Twelve V-belts on a harvester's arm each need an idle pulley at the far end from their drive.

The belt is 38 mm wide at its back, 30 mm at its inner face and 14 mm deep. Its back must run on a 70 mm radius, since the next belt's back passes 24 mm away. Take the belt's mid-plane as z = 0. The pulley turns on a sealed double-row ball bearing, 20 × 47 × 20.6 mm, from z = -4.6 to z = 16. Above it the fixed stud has a 28 mm collar; below is an M16 nut. Eight pulleys hang from their studs, four stand upside down.

A jammed belt pulls 4.6 kN in all. Soil and sap stick to everything. Please plan for 360 a year.

Grey iron suits a belt groove, and 360 a year carry the cost of a pattern. The pulley is sand cast with 3° draft, then turned and bored, and painted.

The rim is 134 mm across, so the belt's back stands 3 mm proud of it and only rubber faces the neighbour. The belt bears on the groove's flanks, with 1 mm free under it for dirt. At least 7 mm of iron remains below the groove.

The bearing seat is bored 0.02 mm under 47 mm. Its shoulder lies above the bearing, so a hanging pulley rests on the outer ring; the upside-down ones hold by the press fit. The shoulder's 41 mm opening clears the stud's collar.

The hub is 64 mm across, which leaves 8.5 mm round the bearing. The bearing's middle lies 5.7 mm off the belt's. A jam therefore tilts it with 26 N m, which its two rows of balls take.

The part in CadQuery (millimetres):

```python
"""Tail pulley."""

import math
import cadquery as cq

B3204 = (20, 47, 20.6)
BEARING_SHOULDER = 3  # behind an outer ring
SEAT_PRESS = 0.02  # off the bore that holds an outer ring or a bush
DRAFT = 3  # of cast wheels, degrees
NIP = 82
MOUTH = 24
CLAMP_BELT = (38, 30, 14)
BELT_BACK = NIP - MOUTH / 2
PULLEY_R = BELT_BACK - 3
PULLEY_HALF = 23
TAIL_PULLEY = ((32, -8, 21), (2, 14), (48, PULLEY_R, -PULLEY_HALF, PULLEY_HALF))
TAIL_BEARING_Z = -4.6


def tan(degrees):
    return math.tan(math.radians(degrees))


def turned(*corners):
    """A turned piece from its half section through (radius, z)."""
    return cq.Workplane("XZ").polyline(corners).close().revolve(360, (0, 0, 0), (0, 1, 0))


def v_groove(back_r, section, z=0, free=1):
    """The groove for a V-belt of that section (top, bottom, deep), whose back runs at back_r: its flanks bear, and so much is free under it."""
    wide, narrow, deep = section
    flank = lambda r: (wide - (wide - narrow) * (back_r - r) / deep) / 2
    outer, inner = back_r + 1, back_r - deep - free
    return turned((outer, z - flank(outer)), (outer, z + flank(outer)), (inner, z + flank(inner)), (inner, z - flank(inner)))


def cast_wheel(hub, web, rim):
    """A cast wheel, without its bore. hub: radius, from, to; web: from, to; rim: inner and outer radius, from, to."""
    (hub_r, hub_0, hub_1), (inner, outer, rim_0, rim_1), lean = hub, rim, tan(DRAFT)
    faces = []
    for hub_z, web_z, rim_z in ((hub_0, web[0], rim_0), (hub_1, web[1], rim_1)):
        rise, depth = abs(hub_z - web_z), abs(rim_z - web_z)
        faces.append([(0, hub_z), (hub_r, hub_z), (hub_r + rise * lean, web_z), (inner - depth * lean, web_z), (inner, rim_z), (outer, rim_z)])
    web_corners = cq.selectors.BoxSelector((-1, -1, web[0] - 1), (1, 1, web[1] + 1))
    return turned(*faces[0], *faces[1][::-1]).edges("%CIRCLE").edges(web_corners).fillet(3)


def seat_of(bearing):
    return (bearing[1] - SEAT_PRESS) / 2


def shoulder_of(bearing):
    return bearing[1] / 2 - BEARING_SHOULDER


def make_tail_pulley():
    (_, low, high), seat = TAIL_PULLEY[0], seat_of(B3204)
    floor = TAIL_BEARING_Z + B3204[2]
    bore = turned((0, low), (seat + 0.5, low), (seat, low + 0.5), (seat, floor), (shoulder_of(B3204), floor), (shoulder_of(B3204), high), (0, high))
    return cast_wheel(*TAIL_PULLEY).cut(v_groove(BELT_BACK, CLAMP_BELT)).cut(bore)


result = make_tail_pulley()
```
